This block is the centre of a hydraulic steering ram: it joins pump, cylinder, reservoir and valves at up to 62 bar, and passes 7,800 N of thrust to a pivot. With x forward from the pivot, y toward the reservoir and heights from the rod's axis, it meets the pump at x = -33.5 (lines at y = ±23.5, height 13, and y = 0, height 23; 8 mm gear bushes at heights 0 and -13.6), a 40 mm cylinder bore at x = 51 (four M6 at ±20, rod-side oil at y = -27.5) and the reservoir at y = 38.5; a size 08-3 bypass cartridge enters from y = -38.5, two M10x1 relief valves from the top, where a position sensor's M6 stud also stands at x = 12, y = 0, and a 14 mm pin at height -11, on which the ram tilts 10° either way, carries a lug 20 mm wide and 28 mm across. Bilge air surrounds it, and the yearly need is 1,000.

Pump, cylinder and reservoir need flat faces and straight oil ways, so the manifold is milled from 6061-T6 and cross-drilled, then anodised black. At 1,000 a year it needs no casting tool.

The block is 77 mm wide and 69 mm high. A 39.9 mm spigot, 8 mm long and grooved for an O-ring, centres the cylinder. The lug's pocket is 20.4 mm wide and 31 mm deep. The pin's hole stops short of the reservoir's side, so the pin enters from the cartridge's side.

The two ports from cylinder to bypass are 6.5 mm, since all the oil passes them when the boat is steered by hand. The rod-side port is drilled at 15° to spare the cartridge's thread: it nicks only the last 0.9 mm of the 8 mm engaged, where a straight port would take over 3 mm. One cross-hole, from the pump line to the cylinder, is closed by an expander plug under the reservoir.

On the pump's face, two grooves 1 mm deep let out oil trapped in the gear mesh, with a 2.7 mm land between them. The top has a 12 mm deep scoop.

CAD program (CadQuery, mm):

```python
"""Manifold."""

from math import cos, radians, sin, sqrt, tan
import cadquery as cq

BORE = 40
BORE_PLAY = 0.1  # off what enters the barrel, whose hard coat takes 0.025 of it
M5 = (5, 0.8)
M6 = (6, 1)
M10_FINE = (10, 1)
UNF34 = (19.05, 1.5875)  # 3/4-16 UNF
DRILL_POINT = 140
LEAD = 0.4
THIN_CORD = 1.5
THIN_DEEP = 1.15
THICK_DEEP = 1.55
THICK_WIDE = 2.7
OIL_WAY_RING = 9
PLUG_RING = 10
SEAL_LEAD = 20  # the slope of a cone that a seal is pushed over
HALF_W, TOP_V, BOTTOM_V = 38.5, 42, -27
PUMP_X, BLOCK_X, FRONT_X, EDGE_BEVEL, SEAM_BEVEL = -33.5, -15, 51, 2, 0.6
GUSSET_V, GUSSET_R, GUSSET_X, GUSSET_TIP_Y = -12, 7, -18, 30
SCOOP_HALF, SCOOP_DEEP, SCOOP_FLOOR_R = 12.5, 12, 2
SCOOP_NOSE_X, SCOOP_NOSE_R, SCOOP_HORN_X, SCOOP_HORN_R = 21, 3, 2, 4.5  # corners, before they are rounded
SENSOR_X = 12
RELIEF_X, RELIEF_Y = 28.5, 22.5
CARTRIDGE_X, CARTRIDGE_V = 33.5, 5
SPIGOT_D, SPIGOT_L, SPIGOT_LEAD, SPIGOT_GROOVE_AT = BORE - BORE_PLAY, 8, 0.8, 2.5
PIN_V = -11
PIN_D = 14
PIN_END_Y = 30
LUG_W = 20
LUG_POCKET = (35, LUG_W + 0.4, 31, 5.5)  # long, wide, deep, corner radius
KEEPER_T = 2
KEEPER_PITCH = 13
KEEPER_ANGLE = 130
KEEPER_X, KEEPER_V = KEEPER_PITCH * cos(radians(KEEPER_ANGLE)), PIN_V + KEEPER_PITCH * sin(radians(KEEPER_ANGLE))
WAY_D = 5.5
LINK_D = 4
BYPASS_PORT_D = 6.5
LINE_Y, LINE_V, T_V = 23.5, 13, 23
A_PORT, RETURN_V, B_PORT_SLANT = (9, 12), 24, 15
EXPANDER_D = 5
EXPANDER_L = 5.5
DOWEL_D, DOWEL_L = 4, 10
MOTOR_X = -94
PUMP_R = 35.5
PUMP_TOP_HALF = 23.5
PUMP_TOP_R = 7.5
PUMP_SHOULDER_V = 29
NECK_SHOULDER_Y = 28.2
NECK_CORNERS = [(34.5, 14.5, 8), (23, 4.5, 7), (23, -3.5, 7)]  # y, height, radius
NECK_LOBE_V, NECK_LOBE_R = -14.5, 8
PUMP_SCREWS = [(s * y, v) for y, v in ((20, 34), (22.5, -12.5)) for s in (1, -1)]
PUMP_SCREW_SINK, PUMP_SCREW_L = 11, 60
PUMP_DOWELS = [(18.5, 4.7), (-18.5, 4.7)]
CENTRES = 13.6
MESH_V = -CENTRES / 2
PUMP_PORT_Y = 10.5
GEAR_BUSH_D = 8
GEAR_BUSH_L = 8
BUSH_SUNK, BUSH_LEAD = 0.5, 0.2  # ISO 3547 bushes are 0.25 longer or shorter, and stay below the gears' faces
TRAP_W, TRAP_DEEP, TRAP_LAND = 2.5, 1, 2.7  # grooves that let out the oil which the mesh traps
TRAP_GROOVES = [[(s * y, MESH_V) for y in ((TRAP_LAND + TRAP_W) / 2, PUMP_PORT_Y)] for s in (1, -1)]
RELIEF_SPRING = {"wire": 1, "outer": 5.8, "coils": 5, "free": 11.2, "fitted": 9.5}  # 30 N on the 2.5 seat is 62 bar, set by the adjuster on a rig before the plug goes in
RELIEF_BALL_D = 5
RELIEF_SEAT_D = 2.5
RELIEF_GUIDE_L = 2.5
INSERT_D = 8
INSERT_L = 5
INSERT_V = 16.5
RELIEF_SEAT_V = INSERT_V + INSERT_L - RELIEF_GUIDE_L
ADJUSTER_RECESS_L = 1
CAVITY_MOUTH_D, CAVITY_TAPER, CAVITY_B, CAVITY_A, CAVITY_T = 20.6, 15, (17.5, 17.3), (15.88, 31.6), (14.28, 43.3)
CARTRIDGE_PORTS = [14.3, 28.6]  # depths of B and A
CARTRIDGE_THREAD_L = 11
BYPASS_PORT_Y = CARTRIDGE_PORTS[1] - HALF_W
LOBE_AT = 20
OIL_WAY_Y = -27.5
FLANGE_T = 14
BARREL_SCREW_L = 25
BARREL_SCREWS = [(a * LOBE_AT, b * LOBE_AT) for a in (1, -1) for b in (1, -1)]
PISTON_X = FRONT_X + SPIGOT_L
TANK_FLOOR = 7
TANK_SEAL_AT, TANK_SCREW_AT, TANK_DOWEL_AT, TANK_SCREW_L = (25, 10), 12, 17, 16
TANK_SCREWS = [(TANK_SEAL_AT[0] + a * TANK_SCREW_AT, TANK_SEAL_AT[1] + b * TANK_SCREW_AT) for a in (1, -1) for b in (1, -1)]
TANK_DOWELS = [(TANK_SEAL_AT[0] + a * TANK_DOWEL_AT, TANK_SEAL_AT[1]) for a in (1, -1)]


def seated(ball_d, hole_d):
    """How far a ball's centre stands from the rim that it sits on."""
    return sqrt(ball_d**2 - hole_d**2) / 2


def cone_length(wide, narrow, slope=SEAL_LEAD):
    return round((wide - narrow) / 2 / tan(radians(slope)), 2)


def spring_bore(spring):
    return spring["outer"] - 2 * spring["wire"]


RELIEF_BALL_V = RELIEF_SEAT_V + seated(RELIEF_BALL_D, RELIEF_SEAT_D)
RELIEF_SPRING_V = RELIEF_BALL_V + seated(RELIEF_BALL_D, spring_bore(RELIEF_SPRING))
ADJUSTER_V = RELIEF_SPRING_V + RELIEF_SPRING["fitted"] - ADJUSTER_RECESS_L


class Bore:
    def __init__(self, name, spots, how, d, depth, under=0, pitch=0, lead=0):
        self.name, self.spots, self.how = name, spots, how
        self.d, self.depth, self.under = d, depth, under
        self.pitch, self.lead = pitch, lead


NORMALS = {"+X": (1, 0, 0), "-X": (-1, 0, 0), "+Y": (0, 1, 0), "-Y": (0, -1, 0), "+Z": (0, 0, 1), "-Z": (0, 0, -1),
           "slanted": (cos(radians(B_PORT_SLANT)), -sin(radians(B_PORT_SLANT)), 0)}


def tapped(name, spots, thread, engaged, under=None, lead=LEAD):
    """A blind thread for a screw that goes `engaged` deep."""
    d, pitch = thread
    depth = round(engaged + 1.5 * pitch + 0.05, 1)
    return Bore(name, spots, "tapped", d, depth, under or round(depth + 1.5 * pitch + 0.3, 1), pitch, lead)


def reamed(name, spots, d, depth, under=None, lead=0.3):
    return Bore(name, spots, "reamed", d, depth, under or depth + 0.7, 0, lead)


def coned(name, spots, wide, d, slope=SEAL_LEAD):
    """The lead-in for an O-ring, from the end of a wider hole into the bore that it seals in."""
    return Bore(name, spots, "coned", d, cone_length(wide, d, slope), lead=(wide - d) / 2)


def sunk(spots, face, depth):
    return [tuple(p - n * depth for p, n in zip(spot, NORMALS[face])) for spot in spots]


def ring_recess(name, spots, ring):
    return Bore(name, spots, "milled", ring + 2 * THIN_CORD, THIN_DEEP)


def pilot_d(bore):
    """The drill that goes before a tap, reamer or boring head."""
    return {"tapped": round(bore.d - bore.pitch, 1), "reamed": bore.d - 0.2, "bored": round(bore.d - 0.5, 1)}.get(bore.how, bore.d)


def point_length(d):
    return d / 2 / tan(radians(DRILL_POINT / 2))


def bore_outline(bore):
    r, drill = bore.d / 2, pilot_d(bore) / 2
    if bore.how == "coned":
        return [(0, 0), (r + bore.lead, 0), (r, -bore.depth), (0, -bore.depth)]
    points = [(r + bore.lead, 0), (r, -bore.lead)] if bore.lead else [(r, 0)]
    points.append((r, -bore.depth))
    if bore.under:
        points += [(drill, -bore.depth), (drill, -bore.under)]
    pointed = bore.how == "drilled" or bore.under
    return [(0, 0), *points, (0, points[-1][1] - (point_length(2 * drill) if pointed else 0))]


def cut_holes(part, table):
    """Cuts a hole table, {face: [Bore, ...]}, into the part."""
    for face, bores in table.items():
        for bore in bores:
            tool = cq.Workplane("XZ").polyline(bore_outline(bore)).close().revolve(360, (0, 0, 0), (0, 1, 0)).val()
            for spot in bore.spots:
                part = part.cut(tool.moved(cq.Location(cq.Plane(origin=spot, normal=NORMALS[face]))))
    return part


def rounded_polygon(corners):
    """A sketch through the corners (x, y, radius)."""
    points = [c[:2] for c in corners]
    sketch = cq.Sketch().polygon([*points, points[0]])
    for x, y, r in corners:
        if r:
            sketch = sketch.vertices(cq.selectors.NearestToPointSelector((x, y, 0))).fillet(r).reset()
    return sketch


def both_sides(corners):
    return [*corners, *[(-c[0], *c[1:]) for c in reversed(corners)]]


def on_x(x, places):
    return [(x, y, v) for y, v in places]


def on_y(y, places):
    return [(x, y, v) for x, v in places]


NECK_SHOULDER_V = TOP_V + (PUMP_SHOULDER_V - TOP_V) * (NECK_SHOULDER_Y - PUMP_TOP_HALF) / (HALF_W - PUMP_TOP_HALF)
NECK_SIDE = [(PUMP_TOP_HALF, TOP_V, PUMP_TOP_R), (NECK_SHOULDER_Y, NECK_SHOULDER_V, 4), *NECK_CORNERS, (sqrt(PUMP_R**2 - NECK_LOBE_V**2), NECK_LOBE_V, NECK_LOBE_R)]
GUSSET_FACE, GUSSET_H = [(GUSSET_X, HALF_W), (PUMP_X, GUSSET_TIP_Y)], GUSSET_V + 3 - BOTTOM_V


def manifold_neck_section():
    """The waisted section toward the pump, whose lower flanks run out into two gussets."""
    (y0, v0, _), (y1, v1, _) = NECK_SIDE[-2:]
    corners = [*NECK_SIDE[:-1], (y0 + (y1 - y0) * (GUSSET_V - v0) / (v1 - v0), GUSSET_V, GUSSET_R)]
    return rounded_polygon(both_sides([(HALF_W, BOTTOM_V, 0), (HALF_W, GUSSET_V, 0), *corners[::-1]]))


def scoop_outline(run_on=12):
    """The scoop in the manifold's top: it runs out through the front face, and leaves a nose round the sensor's hole."""
    side = [(SCOOP_HORN_X, SCOOP_HALF, SCOOP_HORN_R), (FRONT_X + run_on, SCOOP_HALF, 0)]
    return rounded_polygon([(SCOOP_NOSE_X, 0, SCOOP_NOSE_R), *[(x, -y, r) for x, y, r in side], *side[::-1]])


GEAR_AXES = [(0, 0), (0, -CENTRES)]
LINES = [(LINE_Y, LINE_V), (-LINE_Y, LINE_V), (0, T_V)]
GROOVE_X0, GROOVE_X1, GROOVE_D = SPIGOT_GROOVE_AT, SPIGOT_GROOVE_AT + THICK_WIDE, BORE - 2 * THICK_DEEP
RELIEFS = [(RELIEF_X, s * RELIEF_Y, TOP_V) for s in (1, -1)]
CARTRIDGE = [(CARTRIDGE_X, -HALF_W, CARTRIDGE_V)]
A_LINK = [(RELIEF_X, HALF_W, LINE_V)]
TANK_WAYS = [(RELIEF_X, RETURN_V), (CARTRIDGE_X, CARTRIDGE_V)]
B_PORT = [(FRONT_X, OIL_WAY_Y, 0)]
MANIFOLD_BORES = {
    "-X": [Bore("gear bushes", on_x(PUMP_X, GEAR_AXES), "bored", GEAR_BUSH_D, GEAR_BUSH_L + BUSH_SUNK, lead=BUSH_LEAD),
           Bore("lines A, B and T", on_x(PUMP_X, LINES), "drilled", WAY_D, RELIEF_X + 2 - PUMP_X),
           reamed("pump dowels", on_x(PUMP_X, PUMP_DOWELS), DOWEL_D, DOWEL_L / 2),
           tapped("pump screws", on_x(PUMP_X, PUMP_SCREWS), M5, MOTOR_X + PUMP_SCREW_SINK + PUMP_SCREW_L - PUMP_X)],
    "+X": [ring_recess("port B seal", B_PORT, OIL_WAY_RING),
           Bore("port A", on_x(PISTON_X, [A_PORT]), "drilled", LINK_D, PISTON_X - RELIEF_X + 1),
           Bore("bypass port", on_x(PISTON_X, [(BYPASS_PORT_Y, CARTRIDGE_V)]), "drilled", BYPASS_PORT_D, PISTON_X - CARTRIDGE_X - 4),
           tapped("barrel screws", on_x(FRONT_X, BARREL_SCREWS), M6, BARREL_SCREW_L - FLANGE_T)],
    "slanted": [Bore("port B, past the cartridge's thread", B_PORT, "drilled", BYPASS_PORT_D, FRONT_X - CARTRIDGE_X - 3)],
    "+Y": [Bore("relief return", on_y(HALF_W, TANK_WAYS[:1]), "drilled", WAY_D, HALF_W + RELIEF_Y),
           Bore("bypass return", on_y(HALF_W, TANK_WAYS[1:]), "drilled", WAY_D, 2 * HALF_W - CAVITY_T[1] + 1),
           reamed("expander seat", A_LINK, EXPANDER_D, EXPANDER_L + 0.5),
           Bore("link from line A to port A", A_LINK, "drilled", LINK_D, HALF_W - A_PORT[0]),
           reamed("reservoir dowels", on_y(HALF_W, TANK_DOWELS), DOWEL_D, DOWEL_L / 2),
           tapped("reservoir screws", on_y(HALF_W, TANK_SCREWS), M5, TANK_SCREW_L - TANK_FLOOR)],
    "-Y": [coned("cartridge seal's taper", CARTRIDGE, CAVITY_MOUTH_D, UNF34[0], CAVITY_TAPER),
           tapped("cartridge thread and gallery B", CARTRIDGE, UNF34, CARTRIDGE_THREAD_L, CAVITY_B[1], lead=0),
           coned("lead-in to gallery A", sunk(CARTRIDGE, "-Y", CAVITY_B[1]), CAVITY_B[0], CAVITY_A[0]),
           Bore("cartridge gallery A", CARTRIDGE, "bored", *CAVITY_A),
           coned("lead-in to the nose", sunk(CARTRIDGE, "-Y", CAVITY_A[1]), CAVITY_A[0], CAVITY_T[0]),
           Bore("cartridge nose", CARTRIDGE, "bored", *CAVITY_T),
           reamed("pivot pin", [(0, -HALF_W, PIN_V)], PIN_D, HALF_W + PIN_END_Y + 0.5, lead=0.5),
           tapped("keeper screw", [(KEEPER_X, -HALF_W, KEEPER_V)], M5, 10 - KEEPER_T)],
    "+Z": [ring_recess("relief plug seals", RELIEFS, PLUG_RING),
           tapped("relief adjusters and plugs", RELIEFS, M10_FINE, TOP_V - ADJUSTER_V + 0.5, lead=0),
           Bore("relief seats", RELIEFS, "bored", INSERT_D, TOP_V - INSERT_V),
           Bore("ways up from lines A and B", RELIEFS, "drilled", LINK_D, TOP_V - LINE_V - 1),
           tapped("position sensor stud", [(SENSOR_X, 0, TOP_V)], M6, 7)],
}

manifold = (
    cq.Workplane("XY", origin=(BLOCK_X, 0, BOTTOM_V))
    .box(FRONT_X - BLOCK_X, 2 * HALF_W, TOP_V - BOTTOM_V, centered=(False, True, False))
)
for side, bevel in (("<Y", EDGE_BEVEL), (">Y", SEAM_BEVEL)):  # the cartridge's side, then the reservoir's
    manifold = manifold.faces(side).edges(">Z or >X").chamfer(bevel)

neck = cq.Workplane("YZ", origin=(PUMP_X, 0, 0)).placeSketch(manifold_neck_section()).extrude(BLOCK_X - PUMP_X)
gusset = (
    cq.Workplane("XY", origin=(0, 0, BOTTOM_V))
    .polyline([*GUSSET_FACE[::-1], (PUMP_X, HALF_W)]).close()
    .extrude(GUSSET_H)
)
manifold = manifold.union(neck).cut(gusset).cut(gusset.mirror("XZ"))

scoop = (
    cq.Workplane("XY", origin=(0, 0, TOP_V - SCOOP_DEEP))
    .placeSketch(scoop_outline())
    .extrude(SCOOP_DEEP)
    .faces("<Z").edges("not >X").fillet(SCOOP_FLOOR_R)
)
spigot = (
    cq.Workplane("XY", origin=(FRONT_X, 0, 0))
    .polyline([
        (0, 0),
        (0, SPIGOT_D / 2),
        (GROOVE_X0, SPIGOT_D / 2),
        (GROOVE_X0, GROOVE_D / 2),
        (GROOVE_X1, GROOVE_D / 2),
        (GROOVE_X1, SPIGOT_D / 2),
        (SPIGOT_L - SPIGOT_LEAD, SPIGOT_D / 2),
        (SPIGOT_L, SPIGOT_D / 2 - SPIGOT_LEAD),
        (SPIGOT_L, 0),
    ])
    .close()
    .revolve(360, (0, 0, 0), (1, 0, 0))
)
lug_pocket = (
    cq.Workplane("XY", origin=(0, 0, BOTTOM_V))
    .placeSketch(cq.Sketch().rect(LUG_POCKET[0], LUG_POCKET[1]).vertices().fillet(LUG_POCKET[3]).reset())
    .extrude(LUG_POCKET[2])
)
manifold = manifold.cut(scoop).union(spigot).cut(lug_pocket)

for (y0, v), (y1, _) in TRAP_GROOVES:
    manifold = manifold.cut(
        cq.Workplane("YZ", origin=(PUMP_X, 0, 0))
        .center((y0 + y1) / 2, v)
        .slot2D(abs(y1 - y0) + TRAP_W, TRAP_W)
        .extrude(TRAP_DEEP)
    )

manifold = cut_holes(manifold, MANIFOLD_BORES)

result = manifold
```
